Close the right wing tip of a survey drone, and add an upright surface there that stands at least 160 mm above the wing. It also carries the green side light.

From the trailing edge at the wing's end, in mm, with x outboard, y aft and z up:
- The wing ends at x = 0 with a 192 chord, NACA 4412, thickened toward a trailing edge of 2.1. Its skins are 1 thick, on 0.1 of glue. A nose strip takes up the first 8% of the chord; behind it the inside is free for 17 inboard. The wing's inside is open to the air through the slot for the aileron servo's arm.
- The lamp's lens faces outboard at x = 20, centred on y −139, z 6. Its foot is an ellipse 70 long and 18 high. Two 2.2 x 6.5 tapping screws, 60 apart, pass through 2 of lens. The lead arrives 18 aft of centre.

A side gust at 100 km/h puts about 9 N on the upright surface. Air pressure falls by 31 kPa on the climb to 3,000 m. Build rate: 40 a year.

Tip, fin and lamp seat flow into each other, so one PA12 powder print replaces several fitted pieces. It is filled, sanded and painted.

A 15 mm spigot with 1.5 mm walls lies between the wing's skins and is bonded there. The tip closes within 25 mm of the joint. The fin tapers from a 120 mm chord to 70 mm, and its top is about 200 mm above the trailing edge. A fillet of up to 10 mm radius joins its inner side to the tip.

The fin is hollow with 1 mm walls, which keeps weight off the wing's end. The hollow opens downward to release powder, and is plugged afterwards. Sealed, it would meet 31 kPa on the climb: over a wall 67 mm wide that is nearly 70 MPa by flat-plate bending, more than this nylon bears. A 3 mm hole therefore vents it into the wing.

The lamp has a flat elliptical seat, two 1.8 mm pilot holes and a 4 mm hole for its lead.

The part in FreeCAD (millimetres):

```python
"""Right winglet. Built as the left one from the trailing edge at the wing's root, then mirrored: the wing ends at x = -1325, and -x is outboard."""

import math
import FreeCAD as App
import Part
from FreeCAD import Vector

GLUE = 0.1
BOND = 0.2
WING_FOIL = (0.12, 0.04, 1.05)
FIN_FOIL = (0.075, 0, 0.5)
ROOT_CHORD, TIP_CHORD, PANEL = 313, 192, 1325
SKIN_T = 1
RIB_AT = 0.08
TIP_ROWS = [(0, 0, 1), (9, 1, 0.98), (17, 3.5, 0.85), (22, 8, 0.6), (25, 15, 0.3)]  # past the panel, nose set back, thickness left
FIN_X, FIN_H, FIN_CHORDS, FIN_RAKE, TIP_SPIGOT = 1346, 200, (120, 70), 10, 15
FIN_BLEND = [(-111, 2), (-100, 7), (-80, 10), (-55, 9), (-32, 6), (-12, 2.5)]  # along the chord, and radius between fin and wing
FIN_WALL, FIN_HOLLOW = 1, (0.16, 0.72)
FIN_VENT, FIN_VENT_AT = 3, (-70, 7.5)  # lets the plugged fin breathe into the wing as the aircraft climbs
LAMP, LAMP_AT, LAMP_LEAD, LENS_SCREW_Y, LENS_GRIP = (35, 9), (1345, -139, 6), 18, 30, 2
X = Vector(1, 0, 0)
ALONG_X = App.Placement(Vector(0, 0, 0), App.Rotation(Vector(0, 1, 0), 90))


def sin(degrees):
    return math.sin(math.radians(degrees))


def cos(degrees):
    return math.cos(math.radians(degrees))


def tan(degrees):
    return math.tan(math.radians(degrees))


def both_ways(half):
    return -half, half


def pos(x, y, z=0):
    return App.Placement(Vector(x, y, z), App.Rotation())


def bore(shape, d, z0, z1, *places):
    drill = Part.makeCylinder(d / 2, z1 - z0, Vector(0, 0, z0))
    for at in places:
        shape = shape.cut(drill.transformed(at.toMatrix()))
    return shape


def smooth(xs, ys, x):
    """The value at x of a curve that passes through the given ones and never overshoots them."""
    def slope(i):
        rates = [(ys[j + 1] - ys[j]) / (xs[j + 1] - xs[j]) for j in (i - 1, i) if 0 <= j < len(xs) - 1]
        return 2 * rates[0] * rates[-1] / (rates[0] + rates[-1]) if rates[0] * rates[-1] > 0 else 0
    k = max(i for i in range(len(xs) - 1) if i == 0 or xs[i] <= x)
    h = xs[k + 1] - xs[k]
    t = (x - xs[k]) / h
    return (1 + 2 * t) * (1 - t) ** 2 * ys[k] + t * (1 - t) ** 2 * h * slope(k) + t * t * (3 - 2 * t) * ys[k + 1] + t * t * (t - 1) * h * slope(k + 1)


def curve(points):
    spline = Part.BSplineCurve()
    spline.interpolate(Points=points, Parameters=[float(i) for i in range(len(points))])
    return spline.toShape()


def foil(t, chord, shape, inset=0):
    """A point of a NACA four-digit section whose trailing edge is the origin; t runs from -1 (lower edge) over 0 (nose) to 1."""
    if inset:
        along = (foil(t + 1e-4, chord, shape) - foil(t - 1e-4, chord, shape)).normalize()
        return foil(t, chord, shape) + along.cross(X) * inset
    thick, camber, edge = shape
    u = t * t
    half = 5 * thick * chord * (0.2969 * abs(t) - 0.126 * u - 0.3516 * u ** 2 + 0.2843 * u ** 3 - 0.1036 * u ** 4) + edge * u
    line = camber * chord * ((0.8 * u - u * u) / 0.16 if u < 0.4 else (0.2 + 0.8 * u - u * u) / 0.36)
    return Vector(0, (u - 1) * chord, line + (half if t > 0 else -half))


def section(chord, shape, inset=0, start=0, end=1, steps=12):
    """The closed outline between two parts of the chord."""
    ts = [start ** 0.5 + (end ** 0.5 - start ** 0.5) * k / steps for k in range(steps + 1)]
    upper = [foil(t, chord, shape, inset) for t in ts]
    lower = [foil(-t, chord, shape, inset) for t in reversed(ts)]
    sides = [curve(lower), Part.makeLine(lower[-1], upper[0]), curve(upper)] if start else [curve(lower + upper[1:])]
    return Part.Wire([*sides, Part.makeLine(upper[-1], lower[0])])


def wing_chord(x):
    return ROOT_CHORD + (TIP_CHORD - ROOT_CHORD) * x / PANEL


def wing_body(x0, x1, inset=0, start=0, end=1):
    return Part.makeLoft([section(wing_chord(x), WING_FOIL, inset, start, end).translated(X * x) for x in (x0, x1)], True, True)


LAMP_SEAT = pos(*LAMP_AT) * ALONG_X
LENS_SCREWS = [pos(0, y, LENS_GRIP) for y in both_ways(LENS_SCREW_Y)]
LINING = SKIN_T + GLUE  # how far the spigot lies inside the wing's outer surface


def fin_chord(z):
    return FIN_CHORDS[0] + (FIN_CHORDS[1] - FIN_CHORDS[0]) * z / FIN_H


def fin(heights, inset=0, start=0, end=1):
    outlines = []
    for z in heights:
        at = pos(FIN_X, -0.4, z) * ALONG_X
        outlines.append(section(fin_chord(z), FIN_FOIL, inset, start, end).transformed(at.toMatrix()))
    return Part.makeLoft(outlines, True, True)


def fin_blend(y, radius, sink=0.4):
    """A section of the fillet on the fin's inner side; both its edges run out under the surface."""
    def height(chord, shape):
        return foil((1 + y / chord) ** 0.5, chord, shape).z

    wall = FIN_X - height(fin_chord(height(TIP_CHORD, WING_FOIL) + radius), FIN_FOIL) + sink
    past, *columns = zip(*TIP_ROWS)
    back, left = (smooth(past, column, wall - radius - PANEL) for column in columns)
    low, top = (height(TIP_CHORD - back, (WING_FOIL[0] * share, *WING_FOIL[1:])) - sink for share in (0, left))
    toe, hollow, head = (Vector(wall - radius * (1 - sin(a)), y, top + radius * (1 - cos(a))) for a in (0, 45, 90))
    sides = Part.makePolygon([head, Vector(head.x, y, low), Vector(toe.x, y, low), toe])
    return Part.Wire([Part.Arc(toe, hollow, head).toShape(), *sides.Edges])


def make_left_winglet():
    nose, top = FIN_CHORDS[1] + 3.5, FIN_H - 0.5
    corner = (-nose - 1.5, top - nose * tan(FIN_RAKE))
    side = [(-FIN_CHORDS[0] - 1.5, -1), (5, -1), (5, top), (0, top), corner]
    outline = Part.makePolygon([Vector(FIN_X - 10, y, z) for y, z in side + side[:1]])
    blade = Part.Face(outline).extrude(X * 20)
    blade = blade.makeFillet(10, [e for e in blade.Edges if (e.CenterOfMass - Vector(FIN_X, *corner)).Length < 0.01])
    blade = blade.common(fin((0, FIN_H)))

    rows = [section(TIP_CHORD - back, (WING_FOIL[0] * left, *WING_FOIL[1:])).translated(X * (PANEL + x)) for x, back, left in TIP_ROWS]
    tip = Part.makeLoft(rows, True, False, False, 8)
    tip = tip.fuse(blade)
    tip = tip.fuse(Part.makeLoft([fin_blend(*row) for row in FIN_BLEND], True, False, False, 8))
    tip = tip.fuse(wing_body(PANEL - TIP_SPIGOT, PANEL + 1, LINING, RIB_AT + 0.005, 0.9)).removeSplitter()
    tip = tip.cut(wing_body(PANEL - TIP_SPIGOT - 1, PANEL + 15, LINING + 1.5, RIB_AT + 0.015, 0.82))
    tip = tip.cut(fin((-5, FIN_H - 18), FIN_WALL, *FIN_HOLLOW))
    tip = bore(tip, FIN_VENT, PANEL, FIN_X, pos(0, *FIN_VENT_AT) * ALONG_X)

    centre = Vector(*LAMP_AT)
    lamp = Part.Ellipse(centre + Vector(0, LAMP[0] + BOND, 0), centre + Vector(0, 0, LAMP[1] + BOND), centre)
    tip = tip.cut(Part.Face(Part.Wire([lamp.toShape()])).extrude(X * 10))
    tip = bore(tip, 4, -8, 1, LAMP_SEAT * pos(0, LAMP_LEAD))
    return bore(tip, 1.8, -8, 0, *(LAMP_SEAT * at for at in LENS_SCREWS))


shape = make_left_winglet()

result = shape.mirror(Vector(0, 0, 0), X)
Part.show(result)
```
